- Latch that keeps a folded-down arm lever stowed on the back of a support vest. The wearer swings it out with a finger.
- Datum: the hook's pivot, a sleeve of 6.1 mm diameter.
- It catches a 4 mm steel pin on the lever, 28.1 mm from the pivot. The pin may stop up to 3 mm further out.
- Along the pivot, the pin reaches from 3 to 8.5 mm off the strut's middle plane. The hook has from 3.6 to 12.4 mm, including 0.8 for a wave washer that holds it where it is put.
- Swing between stowed and closed: 82°.
- Stowed, it lies in a recess of the strut's cover, open toward the lever. The wall behind the arm is 6.2 mm from the pivot. Along the arm, the recess runs from 7 mm behind the pivot to 54 mm ahead of it, with room for the finger.
- A 50 N tug on the lever's end pulls the pin almost straight away from the pivot with 73 N. This must not open the latch.
- Used on both the left and right strut: 4,000 a year.

The tug must not open it, so the jaw's face follows a circle about the pivot. The pin then pushes along the arm and has no leverage to turn it.

The jaw stands 3 mm beyond the pin's nominal place, with a 1 mm lead-in, so it closes wherever the lever has come to rest. A nose beyond the jaw gives the finger a hold.

The hook is 8 mm thick, which leaves the washer its 0.8. The arm is thinnest near the hub, about 3.8 mm, and the pull passes 3.9 mm beside its middle. That makes 73 x 3.9 / 19.3 + 73 / 30 = 17 MPa, little for PA6-GF30.

It is moulded with the parting through mid-thickness and equal draft both ways. Turned over, the same piece fits the other strut.

The model, in CadQuery:

```python
"""Park hook. Its jaw follows a circle about the pivot, so that no pull on the lever's end opens it; a finger behind its nose swings it out. It turns over for the left side.
The origin is on the pivot's axis at mid-thickness, 7.6 mm off the strut's middle plane; x runs along the arm."""

from math import cos, hypot, radians, sin, sqrt, tan
import cadquery as cq

LIFT_LOW = -84
PARK_AT = (17.8, -170)
PARK_PIN_X = 170
PARK_PIN_D = 4
PARK_T, PARK_HUB_D, PARK_ARM, PARK_JAW, PARK_NOSE, PARK_PLAY = 8, 12, 3.6, 4.5, 13, 0.2
PARK_JAW_ROOM, PARK_JAW_LEAD = 3, 1  # the jaw closes over the pin wherever the lower stop leaves it
PARK_PIVOT_D = 6.1
ROD_Y = 28


def inset(points, by):
    """An anticlockwise polygon with its edges moved inward, all alike."""
    lines = []
    for (x0, y0), (x1, y1) in zip(points, points[1:] + points[:1]):
        length = hypot(x1 - x0, y1 - y0)
        nx, ny = (y0 - y1) / length, (x1 - x0) / length
        lines.append((nx, ny, nx * x0 + ny * y0 + by))
    return [((c * e - b * f) / (a * e - b * d), (a * f - c * d) / (a * e - b * d)) for (a, b, c), (d, e, f) in zip(lines[-1:] + lines, lines)]


def drafted(points, end, by):
    """A solid with flat, sloping sides from a polygon at mid-thickness to its inset at the height end."""
    return (
        cq.Workplane("XY")
        .polyline(points).close()
        .workplane(offset=end)
        .polyline(inset(points, by)).close()
        .loft(ruled=True)
    )


def peg(d, draft=0.6):
    """A boss or core pin on the pivot's axis: d across at mid-thickness, and narrower by its draft toward both ends."""
    z = PARK_T / 2
    r = d / 2 - z * tan(radians(draft))
    return (
        cq.Workplane("XZ")
        .polyline([(0, -z), (r, -z), (d / 2, 0), (r, z), (0, z)]).close()
        .revolve(360, (0, 0, 0), (0, 1, 0))
    )


low = radians(LIFT_LOW)
PARK_R = hypot(PARK_PIN_X * cos(low) - ROD_Y * sin(low) - PARK_AT[0],
               PARK_PIN_X * sin(low) + ROD_Y * cos(low) - PARK_AT[1])
PARK_BACK = PARK_HUB_D / 2 + PARK_PLAY  # from the pivot to the recess's wall

seat, jaw = PARK_PIN_D / 2, PARK_R + PARK_PIN_D / 2 + PARK_JAW_ROOM
tip = sqrt(jaw ** 2 - PARK_JAW ** 2)
outline = [(0, -seat), (PARK_HUB_D, seat), (jaw - 1, seat), (jaw, seat - 1), (tip, PARK_JAW_LEAD - PARK_JAW), (tip + PARK_JAW_LEAD, -PARK_JAW), (PARK_R + PARK_NOSE, -PARK_JAW),
           (PARK_R + PARK_NOSE, PARK_ARM - PARK_JAW - 1), (jaw + PARK_ARM, PARK_ARM - PARK_JAW + 1), (jaw + PARK_ARM - 1, PARK_BACK - 1), (jaw, PARK_BACK), (0, seat + PARK_ARM)]

result = (
    peg(PARK_HUB_D)
    .union(drafted(outline, PARK_T / 2, 0.04))
    .union(drafted(outline, -PARK_T / 2, 0.04))
    .cut(peg(PARK_PIVOT_D + PARK_PLAY, -0.6))
)
```
